- Carries a strap-locking cam and the small lever that turns it. Positions are along the axis, from the outer face of the first cheek.
- Bronze bushes, bore 5 mm, with their flanges toward the cam: from 0.2 to 6.6 mm, and from 57.4 to 63.8 mm.
- Cam, bore 5 mm: from 6.7 to 57.3 mm, with an M3 set screw at 32 mm.
- Lever, bore 5 mm: from 64.3 to 71.3 mm, with an M2.5 set screw at 67.8 mm. Both screws press from the same direction.
- A cover's wall stands at 72.8 mm.
- The cam loads it with 1,180 N, shared by the two bushes. It swings 42° at a few turns of the clutch an hour.
- Sweat reaches it. It is pushed in from the lever's end.
- 20 a year.

Each bush takes 590 N. From the cam's end to the middle of a bush is 3.3 mm, so the bending stress is 590 × 3.3 / 12 = 162 MPa. Stainless 303 carries that, resists sweat and turns cleanly.

The shaft is ground to 4.96 mm, which gives 0.04 mm of play in the 5 mm bores. It is 73 mm long: 0.8 mm stands out at the plain end, and 0.6 mm stays free before the cover.

Two flats, 2 mm from the axis, sit under the set screws. They keep the cam and lever at a fixed angle to each other, and a screw's burr cannot jam a bore when the shaft is drawn out. The cam's flat is 7 mm long. The lever's starts just outside the second cheek and runs out at the end, so both bushes bear on a full round. Chamfers of 0.3 mm lead the shaft through the bushes.

The model, in CadQuery:

```python
"""Cam shaft. z = 0 is its plain end, 0.8 mm outside the first cheek's outer face."""

import cadquery as cq

FRAME_W = 64
LEAD_IN = 0.3
SHAFT_D, SHAFT_L, SHAFT_PROUD, SHAFT_FLAT, FLAT_L = 4.96, 73, 0.8, 2, 7
LEVER_U = 35.8
SHAFT_FLATS = [SHAFT_PROUD + FRAME_W / 2 + u for u in (0, LEVER_U)]

shaft = cq.Workplane("XY").circle(SHAFT_D / 2).extrude(SHAFT_L).edges("%CIRCLE").chamfer(LEAD_IN)
for z, length in zip(SHAFT_FLATS, (FLAT_L, FLAT_L + 2)):      # one under each set screw; the lever's runs out at the end
    shaft = shaft.cut(
        cq.Workplane("XY", origin=(0, -SHAFT_FLAT - SHAFT_D, z - FLAT_L / 2))
        .box(SHAFT_D, SHAFT_D, length, centered=(True, False, False))
    )

result = shaft
```
